A small worm gearmotor drives a toothed belt. The belt would overload the gearbox's output, so the shaft needs a bearing close under the pulley. Heights count from the motor's mounting plate.

- Shaft: 12 mm. Bearing: 6001, 12 x 28 x 8. The pulley's hub stands on its inner ring at 17.
- The pulley's lower flange is 36 mm across, at 20.
- Four M4 screws on 26 x 30 mm come from above, through this part and the plate, into the gearbox. Their heads are 7 mm across and 4 mm high.
- Toward the driven shaft, a fixed wall stands 27 mm from the motor's axis. The whole unit must slide 6.5 mm that way to free the belt.
- Belt pull 840 N at height 32; the shaft's other bearing is centred at −7.
- Inside a drained housing. 20 a year.

The bearing's top must be at 17, so the block is 17 mm high, with the seat open upward. Its middle is then at 13. By levers from the other bearing, it carries 840 × 39 / 20 = 1640 N. Over the seat's 28 x 8 mm that is 7 MPa, which 6061 aluminium takes easily.

The shaft overhangs by 19 mm. That bends it with 16 N m, or 94 MPa.

The seat is bored to 27.98 mm for a press fit. Below it a 24 mm bore leaves a 2 mm shoulder under the outer ring and clears the shaft.

The pulley's flange passes over the screw heads with only 3 mm to spare, and they are 4 mm high. They are therefore sunk in counterbores 8 mm wide and 4.5 mm deep.

The block is 38 mm wide toward the fixed wall. After the 6.5 mm slide 1.5 mm is left. Across that it is 42 mm, 2 mm past the counterbores. It is milled from bar.

The model, in FreeCAD:

```python
"""Bearing block. Stands on the motor plate, and holds a bearing right under the motor's pulley."""

import FreeCAD as App
import Part
from FreeCAD import Vector


def corners(x, y):
    return [(-x, -y), (x, -y), (x, y), (-x, y)]


MOTOR_BOLTS = (13, 15)
PINION_BEARING = (12, 28, 8)
BLOCK, BLOCK_WAY, BLOCK_SEAT, BLOCK_COUNTERBORE = (38, 42, 17), 24, PINION_BEARING[1] - 0.02, (8, 4.5)
MOTOR_SCREWS = [Vector(x, y, 0) for x, y in corners(*MOTOR_BOLTS)]


def block(low, high, r=0):
    """A box between two corners, its upright edges rounded by r."""
    low, high = Vector(*low), Vector(*high)
    size = high - low
    box = Part.makeBox(size.x, size.y, size.z, low)
    return box.makeFillet(r, [e for e in box.Edges if e.BoundBox.ZLength > size.z / 2]) if r else box


seat, way, high = BLOCK_SEAT / 2, BLOCK_WAY / 2, BLOCK[2]
part = block((-BLOCK[0] / 2, -BLOCK[1] / 2, 0), (BLOCK[0] / 2, BLOCK[1] / 2, high), 3)
part = part.cut(Part.makeCylinder(way, high + 2, Vector(0, 0, -1)))
part = part.cut(Part.makeCylinder(seat, PINION_BEARING[2], Vector(0, 0, high - PINION_BEARING[2])))
part = part.cut(Part.makeCone(seat, seat + 0.5, 0.5, Vector(0, 0, high - 0.5)))

for p in MOTOR_SCREWS:
    part = part.cut(Part.makeCylinder(4.2 / 2, high + 2, p + Vector(0, 0, -1)))
    part = part.cut(Part.makeCylinder(BLOCK_COUNTERBORE[0] / 2, BLOCK_COUNTERBORE[1] + 1, p + Vector(0, 0, high - BLOCK_COUNTERBORE[1])))

result = part.removeSplitter()
Part.show(result)
```
